- The fixed core of a brushless outrunner: it carries stator and bearings and bolts to a quadcopter's arm.
- Datum: the arm's top face on the motor axis, z up.
- Arm: four M3 screws from below on a 19 mm circle, at 45 degrees to the arm, reaching 4 mm above its face.
- Two bearings, 4 x 9 x 4 mm: the lower one's underside at z 2.8, the upper one's top at z 14.5. Below the lower one, a 5.4 mm washer and a screw head reach down to z 0.
- Stator: bore 12.04 mm, from z 7.25 to 14.25; its windings reach down to z 5.15.
- Three winding ends come down 8.2 mm from the axis, toward the body. Their leads leave along the arm in a sleeve 7.4 wide and 2.9 high.
- The rotor's ring turns outside, bore 31.4 mm, from z 4.7 up.
- Loads: 0.33 N m; 20 N upward through the lower bearing. Air must reach the windings.
- 4,000 a year.

Both bearing seats must share one axis, so this is a turned part with some milling. I use 7075-T6 for its strong threads.

The flange is 25.4 mm across and 4.2 mm thick, which takes the screws' full 4 mm. A 12 mm tube rises from it to z 14.5. The seats are bored to 8.988 mm, a light press, and the rings are set in retaining compound: over 80 degrees the aluminium outgrows them by about 0.008 mm, and the press alone might not hold them fast. Between them a 7.8 mm bore leaves a step 3.7 mm long; the lower bearing pushes up against it and delivers the thrust.

A 13.4 mm shoulder at z 7.25 sets the stator's height. Bonded on the tube, the stator passes 0.33 N m as 55 N over 264 mm², or 0.2 MPa.

The leads drop through a 7.5 x 3 mm window and leave in a channel 2.9 mm high. The 1.3 mm bridge above it holds the sleeve down, clear of the ring. Three scallops of 5.5 mm radius let air in.

The part in CadQuery (millimetres):

```python
"""Motor base."""

import math

import cadquery as cq

LEAD_IN = 0.3
MOTOR_PCD = 19
BASE_D, BASE_H, BASE_SCALLOP_R, SCALLOP_ANGLES = 25.4, 4.2, 5.5, (0, 90, 270)
WAY_R, WAY_L, WAY_W = 8.5, 3, 7.5  # the leads go down through a window in the base, and out under a bridge
TUBE_D, TUBE_TOP, TUBE_SHOULDER_D, TUBE_STEP_D = 12, 14.5, 13.4, 7.8
BEARING_D = 9
BEARING_W = 4
SEAT_BORE = BEARING_D - 0.012  # N7, pressed against the step with retaining compound, so that the rings stay fast in a hot base
BEARINGS_Z = (2.8, TUBE_TOP - BEARING_W)
STATOR_Z = 7.25
PHASE_D = 2.2
SLEEVE_WALL = 0.3
LEAD_Z = PHASE_D / 2 + SLEEVE_WALL + 0.05


def half_section(points):
    """The face (radius, height) that a round piece is revolved from."""
    return cq.Workplane("XZ").polyline(points).close()


lower_seat, upper_seat, r = BEARINGS_Z[0] + BEARING_W, BEARINGS_Z[1], SEAT_BORE / 2
base = half_section([
    (r + LEAD_IN, 0), (BASE_D / 2, 0), (BASE_D / 2, BASE_H), (TUBE_SHOULDER_D / 2, BASE_H), (TUBE_SHOULDER_D / 2, STATOR_Z), (TUBE_D / 2, STATOR_Z),
    (TUBE_D / 2, TUBE_TOP - LEAD_IN), (TUBE_D / 2 - LEAD_IN, TUBE_TOP), (r + LEAD_IN, TUBE_TOP), (r, TUBE_TOP - LEAD_IN), (r, upper_seat),
    (TUBE_STEP_D / 2, upper_seat), (TUBE_STEP_D / 2, lower_seat), (r, lower_seat), (r, LEAD_IN)]).revolve(360, (0, 0, 0), (0, 1, 0))

scallops = (
    cq.Workplane("XY")
    .pushPoints([(BASE_D / 2 * math.cos(math.radians(angle)), BASE_D / 2 * math.sin(math.radians(angle))) for angle in SCALLOP_ANGLES])
    .circle(BASE_SCALLOP_R)
    .extrude(BASE_H)
)
base = base.cut(scallops)  # ways for air

window = cq.Workplane("XY").center(-WAY_R, 0).slot2D(WAY_W, WAY_L, 90).extrude(BASE_H)
base = base.cut(window)

way = cq.Workplane("XY").box(BASE_D, WAY_W, 2 * LEAD_Z, centered=(True, True, False)).translate((-WAY_R - BASE_D / 2, 0, 0))
base = base.cut(way)  # the bridge holds the leads' sleeve down on the arm, clear of the rotor's ring

screw_holes = cq.Workplane("XY").polarArray(MOTOR_PCD / 2, 45, 360, 4).circle(1.5).extrude(BASE_H)
base = base.cut(screw_holes)

result = base
```
